One spring keeps a sliding, turning shaft at its middle height. It presses two of these washers apart, and each washer must rest on a fixed part and a moving part at once.

- Moving side: a shaft collar of 22 mm passes through, and a hardened bearing ring of 25 mm outside diameter ends against the washer.
- Fixed side, in the same plane: the end of a guide bush, 31 mm inside and 40 mm outside.
- Around it: a spacer with a 37 mm bore.
- On the other face: a coil spring, 35 mm outside, 3 mm wire, pressing with up to 160 N.
- The shaft turns 75 degrees, back and forth, all day, in greased air-side surroundings.
- 3 mm of height at most.
- 800 pieces a year.

The washer always rubs on something: when the shaft turns, the bearing ring moves and the guide bush stands still. Phosphor bronze runs well on both hardened faces, and the part is simply turned and parted from bar, then tumbled to take off the burrs.

The outside is 36 mm. It overlaps the bush by 2.5 mm all round and stays 0.5 mm clear of the spacer. The 22.2 mm bore runs free on the collar and leaves a 1.4 mm wide ring of contact on the bearing ring: 160 N over 104 mm² is 1.5 MPa.

Thickness is set by bending. When the shaft lifts the washer off the bush, the spring pushes at 16 mm radius while the support ends at 12.5 mm. At 1.5 mm thick that gives roughly 45 MPa round the bore, so a thicker washer would only use up spring room.

The model, in OpenSCAD:

```openscad
// Thrust washer.

$fn = 192;

washer_d = 36;
washer_t = 1.5;
shaft_collar_d = 22;

eps = 0.01;

module tube(outside, bore, length) {
    difference() {
        cylinder(d = outside, h = length);
        translate([0, 0, -eps])
            cylinder(d = bore, h = length + 2 * eps);
    }
}

tube(washer_d, shaft_collar_d + 0.2, washer_t);
```
